- Job: front end of a robot joint motor. It bolts the 21 kg motor to the arm and carries the front bearing and the oil seal.
- Datum: mounting face, depths measured rearward.
- Arm: 180 mm square face, M12 screws on a 200 mm circle at 45°, pilot 114.3 h7, 3 mm high.
- Oil seal: 62 mm outside, 8 mm wide, near the face. A circlip spread to 59.1 mm must pass from the front to the shaft.
- Bearing: outer ring from 13 to 32 mm, in a steel sleeve 89.1 mm outside. Its clamp plate takes three M4 screws on a 96 mm circle.
- Motor frame: joint at 21.5 mm, spigot 168.94 × 5.5 mm with an O-ring, M10 threads at (80, 46) mm and its quarter turns, one 4 mm dowel at (46, 80) mm.
- Loads: 2.2 kN radial at the bearing, 65 N m.
- About 92 °C, oil in front.
- The foundry's pressure dies take no wall over 7 mm.
- 12,000 a year.

The arm's screws need a stiff plate, and the bearing, seal and pilot must share one axis. The plate is 17 mm thick, well over the pressure dies' 7 mm, so the flange is cast in A356 in a gravity die and its fits are turned.

Solid metal is kept where screws and seats need it. The back is hollowed to webs of 5 to 6 mm, with six ribs from the bearing hub to the rim. Four notches sink the M10 heads below the mounting face and leave 9 mm of metal under them.

The seal's bore ends in a 60.5 mm opening, so the spread circlip passes. The sleeve's seat is 89 mm, 0.1 mm under the sleeve, to keep its grip when the aluminium grows. The hub ends 0.15 mm short of the bearing ring, so the plate clamps the ring and not the hub. The dowel hole is 4.2 mm, free for assembly. Four M6 threads on a 204 mm circle let screws push the motor off its pilot.

The model, in build123d:

```python
"""Front flange."""

import functools
import math
from build123d import *

STOCK, CORE_DRAFT = 1, 2  # on cast faces that are machined; degrees on cores
LEAD_IN = 0.5
PITCH = {2.5: 0.45, 3: 0.5, 4: 0.7, 5: 0.8, 6: 1, 8: 1.25, 10: 1.5}
TAP_DRILL = {2.5: 2.05, 3: 2.5, 4: 3.3, 5: 4.2, 6: 5, 8: 6.8, 10: 8.5}
CLEAR = {2.5: 2.9, 3: 3.4, 4: 4.5, 5: 5.5, 6: 6.6, 10: 11}
DRILL_POINT = 140
FLANGE = 180
BODY_R = 87.5
RIB_W, RIB_ROOT, RIB_EDGE = 18.5, 3, 0.8
BOLT, BOLT_OUT, BOLT_SIDE = 10, 80, 46
SPIGOT_R, SPIGOT_L = 84.5, 5.5
RECESS_L, RECESS_IN_R, RECESS_LEAD = SPIGOT_L + 0.3, 79, (0.6, 1.1)
DOWEL_L = 12
DOWEL_IN = 8
DOWEL_WAY = 4.2
DOWEL_WAY_L = DOWEL_L - DOWEL_IN + 1
FLANGE_T, FLANGE_L, FLANGE_CORNER, FLANGE_DRAFT = 17, 21.5, 27, 1.2
MOUNT_PCD, MOUNT_D = 200, 13.5
JACK, JACK_PCD, JACK_ANGLE = 6, 204, 53  # M6, for pushing the motor off its seat
PILOT_D, PILOT_H, PILOT_BORE = 114.3, 3, 104  # standard 180 servo flange, pilot h7
RELIEF_R = (62, 77.5)
RELIEF_DEPTH = 0.5
SEAL_BOSS_R, SEAL_BOSS_H, SEAL_MOUTH_R, FRONT_RECESS = 38.5, 1, 33.5, 8
PAD_W, PAD_AT, PAD_ANGLE = 16, 2.5, 30
NOTCH_W, NOTCH_DEPTH = 19, 12.5
FRONT_SEAL, FRONT_SEAL_AT = (45, 62, 8), 2  # DIN 3760
FRONT_BEARING, FRONT_BEARING_AT = (45, 85, 19), 13  # 6209, C 32.5 kN: 37,000 h at 1500 rpm with 1500 N on the key
FRONT_SLEEVE_D, FRONT_HUB_R = 89, 48.5
FRONT_BEARING_END = FRONT_BEARING_AT + FRONT_BEARING[2]
FRONT_HUB_END = FRONT_BEARING_END - 0.15  # the outer ring stands proud, so that the retainer clamps it
SEAL_STOP_R, CLIP_ROOM_R, CLIP_ROOM_AT = 30.25, 38.5, 12  # the spread circlip, 59.1 across, passes the seal's stop
FLANGE_WEB, FLANGE_RIBS, FLANGE_RIB_W, FLANGE_ROOM_R = 6, 6, 4.5, 80
RETAINER_SCREW, RETAINER_PCD, RETAINER_TAP = 4, 96, 10
ROOM_R = 82


def polar(radius, angle):
    return radius * math.cos(math.radians(angle)), radius * math.sin(math.radians(angle))


def ring_of(radius, count, first=0):
    return [polar(radius, first + 360 * k / count) for k in range(count)]


def pinwheel(x, y):
    """A point and its three copies at quarter turns."""
    return [(x, y), (-y, x), (-x, -y), (y, -x)]


def lean(length, draft):
    return length * math.tan(math.radians(draft))


def drill_depth(size, depth):
    """Full diameter of the tap drill: three pitches past the thread."""
    return depth + 3 * PITCH[size]


def point_length(diameter):
    return diameter / 2 / math.tan(math.radians(DRILL_POINT / 2))


FRONT_BOLTS = pinwheel(BOLT_OUT, BOLT_SIDE)
REAR_BOLTS = pinwheel(BOLT_OUT, -BOLT_SIDE)
FRONT_DOWEL = REAR_BOLTS[1]
MOUNT_HOLES = ring_of(MOUNT_PCD / 2, 4, 45)
JACK_HOLES = ring_of(JACK_PCD / 2, 4, JACK_ANGLE)
RETAINER_HOLES = ring_of(RETAINER_PCD / 2, 3, PAD_ANGLE)


def turned(profile):
    """A profile revolved about z."""
    with BuildPart() as solid:
        with BuildSketch(Plane.XZ):
            Polygon(*profile, align=None)
        revolve(axis=Axis.Z)
    return solid.part


def drilled(diameter, depth):
    """A blind hole that runs down from z = 0 and ends in the drill's point."""
    return turned([(0, 0), (0, -depth - point_length(diameter)), (diameter / 2, -depth), (diameter / 2, 0)])


def tapped(size, depth):
    """A blind tapped hole that runs down from z = 0."""
    core, end = TAP_DRILL[size], drill_depth(size, depth)
    return turned([(0, 0), (0, -end - point_length(core)), (core / 2, -end), (core / 2, -depth), (size / 2, -depth), (size / 2, 0)])


def cored(radius, mouth, floor):
    """The cast wall of a bore that is turned later, from its mouth to its floor."""
    return [(radius - STOCK, mouth), (radius - STOCK - lean(abs(floor - mouth), CORE_DRAFT), floor)]


def from_rear(points, z):
    """Places on a face that looks to the rear."""
    return [Pos(x, y, z) for x, y in points]


def level(z):
    return Plane.XY.offset(z)


def ribbed_outline(reach):
    """The round body with its eight bolt ribs, which stand out to reach."""
    with BuildSketch() as outline:
        Circle(BODY_R)
        with PolarLocations(0, 4):
            with Locations((reach, BOLT_SIDE), (reach, -BOLT_SIDE)):
                Rectangle(reach - BOLT_SIDE - RIB_W, RIB_W, align=(Align.MAX, Align.CENTER))
        fillet([v for v in outline.vertices() if abs(math.hypot(v.X, v.Y) - BODY_R) < 0.01 and min(abs(v.X), abs(v.Y)) > 1], RIB_ROOT)
        fillet([v for v in outline.vertices() if max(abs(v.X), abs(v.Y)) > reach - 0.01], RIB_EDGE)
    return outline.sketch


def recess_profile(face, way):
    """The seat of the frame's spigot and O-ring, cut in from face."""
    return [(SPIGOT_R + RECESS_LEAD[0], face), (SPIGOT_R, face + way * RECESS_LEAD[1]), (SPIGOT_R, face + way * RECESS_L), (RECESS_IN_R, face + way * RECESS_L)]


SEAL_STOP = FRONT_SEAL_AT + FRONT_SEAL[2]
FLANGE_FACE = [(PILOT_D / 2 - LEAD_IN, -PILOT_H), (PILOT_D / 2, LEAD_IN - PILOT_H), (PILOT_D / 2, 0)]
FLANGE_SEAL_BORE = [(SEAL_MOUTH_R, -SEAL_BOSS_H), (SEAL_MOUTH_R - LEAD_IN, 0), (FRONT_SEAL[1] / 2 + LEAD_IN, 0), (FRONT_SEAL[1] / 2, 1), (FRONT_SEAL[1] / 2, SEAL_STOP), (SEAL_STOP_R, SEAL_STOP), (SEAL_STOP_R, CLIP_ROOM_AT)]
FLANGE_BEARING_BORE = [(FRONT_SLEEVE_D / 2 + LEAD_IN, FRONT_HUB_END), (FRONT_SLEEVE_D / 2, FRONT_HUB_END - LEAD_IN), (FRONT_SLEEVE_D / 2, FRONT_BEARING_AT),
                       (CLIP_ROOM_R, FRONT_BEARING_AT), (CLIP_ROOM_R, CLIP_ROOM_AT), (SEAL_STOP_R - 1, CLIP_ROOM_AT)]


def flange_notches():
    """The four notches in which the front screws lie sunk."""
    with BuildPart() as notches:
        with BuildSketch(level(NOTCH_DEPTH)):
            with PolarLocations(0, 4):
                with Locations((BOLT_OUT + NOTCH_W / 2, BOLT_SIDE)):
                    SlotCenterToCenter(NOTCH_W, NOTCH_W - 0.5)
        extrude(amount=-NOTCH_DEPTH - 2 * STOCK, taper=-2.7)
    return notches.part


@functools.cache
def flange_casting():
    """The front flange as it leaves the die."""
    cast_floor, past_hub = FLANGE_L - RECESS_L + STOCK, FRONT_HUB_END + 2 * STOCK
    with BuildPart() as casting:
        with BuildSketch(level(-STOCK)):
            RectangleRounded(FLANGE, FLANGE, FLANGE_CORNER)
        extrude(amount=FLANGE_L + 2 * STOCK, taper=FLANGE_DRAFT)
        # behind the plate only the round body and the ribs' feet stand
        with BuildPart(mode=Mode.SUBTRACT) as behind:
            with BuildSketch(level(FLANGE_T)):
                Rectangle(FLANGE + 30, FLANGE + 30)
                add(ribbed_outline(FLANGE / 2 + 6), mode=Mode.SUBTRACT)
            extrude(amount=FLANGE_L - FLANGE_T + 2)
            fillet(behind.faces().sort_by(Axis.Z)[0].inner_wires()[0].edges(), RIB_ROOT - 0.5)
        # pilot, seal boss and bearing hub
        add(turned([(0, -SEAL_BOSS_H), (PILOT_BORE / 2 - 1, -SEAL_BOSS_H), (PILOT_BORE / 2 - 1, -PILOT_H), (PILOT_D / 2 + STOCK, -PILOT_H), (PILOT_D / 2 + STOCK + 0.2, 0), (PILOT_D / 2, FRONT_HUB_END + STOCK), (0, FRONT_HUB_END + STOCK)]))
        add(turned([(RELIEF_R[0] - 0.2, -2 * STOCK), (RELIEF_R[1] + 0.2, -2 * STOCK), (RELIEF_R[1] - 0.1, RELIEF_DEPTH), (RELIEF_R[0] + 0.1, RELIEF_DEPTH)]), mode=Mode.SUBTRACT)
        # the recess inside the pilot, with three pads
        with BuildPart(mode=Mode.SUBTRACT):
            with BuildSketch(Plane.XZ) as section:
                Polygon((SEAL_BOSS_R - 0.2, -PILOT_H - 1), (PILOT_BORE / 2 + 0.1, -PILOT_H - 1), (PILOT_BORE / 2 - 0.6, FRONT_RECESS), (SEAL_BOSS_R + 0.5, FRONT_RECESS), align=None)
                fillet(section.vertices().group_by(Axis.Y)[-1], 1.5)
            revolve(axis=Axis.Z)
            with BuildSketch(level(FRONT_RECESS + 1)):
                with PolarLocations(RETAINER_PCD / 2, 3, PAD_ANGLE):
                    Rectangle(24, PAD_W + 1)
            extrude(amount=PAD_AT - FRONT_RECESS - 1, taper=4.5, mode=Mode.SUBTRACT)
        # the hollow back with its ribs and the retainer's bosses
        with BuildPart(mode=Mode.SUBTRACT):
            with BuildSketch(Plane.XZ) as section:
                Polygon((FRONT_HUB_R, past_hub), (FRONT_HUB_R + 0.8, FRONT_RECESS + 5), (PILOT_D / 2 - 0.5, FRONT_RECESS + 5), (PILOT_D / 2, FLANGE_WEB), (FLANGE_ROOM_R - 0.6, FLANGE_WEB),
                        (FLANGE_ROOM_R, cast_floor), *cored(SPIGOT_R, FLANGE_L + STOCK, cast_floor)[::-1], (SPIGOT_R - STOCK, past_hub), align=None)
                fillet([v for v in section.vertices() if v.Y < cast_floor - 1], 1.5)
            revolve(axis=Axis.Z)
            with BuildSketch(level(FLANGE_WEB - 1)):
                with PolarLocations((FRONT_HUB_R + ROOM_R) / 2, FLANGE_RIBS):
                    Rectangle(ROOM_R - FRONT_HUB_R + 4, FLANGE_RIB_W)
            extrude(amount=10.5, taper=3.2, mode=Mode.SUBTRACT)
            with BuildSketch(level(FRONT_RECESS + 4)):
                with Locations(*RETAINER_HOLES):
                    Circle(5.2)
            extrude(amount=FRONT_HUB_END - FRONT_RECESS, taper=2.3, mode=Mode.SUBTRACT)
        # cored bores; the seal's bore is cast solid, and carries the feeder
        add(turned([(0, past_hub), *cored(FRONT_SLEEVE_D / 2, past_hub, FRONT_BEARING_AT + STOCK), (0, FRONT_BEARING_AT + STOCK)]), mode=Mode.SUBTRACT)
        with Locations(*MOUNT_HOLES):
            add(turned([(0, FLANGE_T), *cored(MOUNT_D / 2, FLANGE_T, -STOCK), (0, -STOCK)]), mode=Mode.SUBTRACT)
        add(flange_notches(), mode=Mode.SUBTRACT)
    return casting.part


far = FLANGE
with BuildPart() as flange:
    add(flange_casting())
    # turned: face, pilot and seal bore; joint face, recess and bearing seat
    add(turned([(FLANGE_FACE[0][0], -PILOT_H - 1), (far, -PILOT_H - 1), (far, 0), *FLANGE_FACE[::-1]]), mode=Mode.SUBTRACT)
    add(turned([(0, -SEAL_BOSS_H), *FLANGE_SEAL_BORE, (0, CLIP_ROOM_AT)]), mode=Mode.SUBTRACT)
    add(turned([(far, FLANGE_L + 2 * STOCK), (far, FLANGE_L), *recess_profile(FLANGE_L, -1), (RECESS_IN_R, FLANGE_L + 2 * STOCK)]), mode=Mode.SUBTRACT)
    add(turned([(0, FRONT_HUB_END + 2 * STOCK), (PILOT_D / 2, FRONT_HUB_END + 2 * STOCK), (PILOT_D / 2, FRONT_HUB_END), *FLANGE_BEARING_BORE, (0, CLIP_ROOM_AT)]), mode=Mode.SUBTRACT)
    for holes, diameter in ((MOUNT_HOLES, MOUNT_D), (JACK_HOLES, JACK), (FRONT_BOLTS, CLEAR[BOLT])):
        with Locations(*holes):
            Hole(diameter / 2)
    with Locations(*from_rear(RETAINER_HOLES, FRONT_HUB_END)):
        add(tapped(RETAINER_SCREW, RETAINER_TAP), mode=Mode.SUBTRACT)
    with Locations(*from_rear([FRONT_DOWEL], FLANGE_L)):
        add(drilled(DOWEL_WAY, DOWEL_WAY_L), mode=Mode.SUBTRACT)

result = flange.part
```
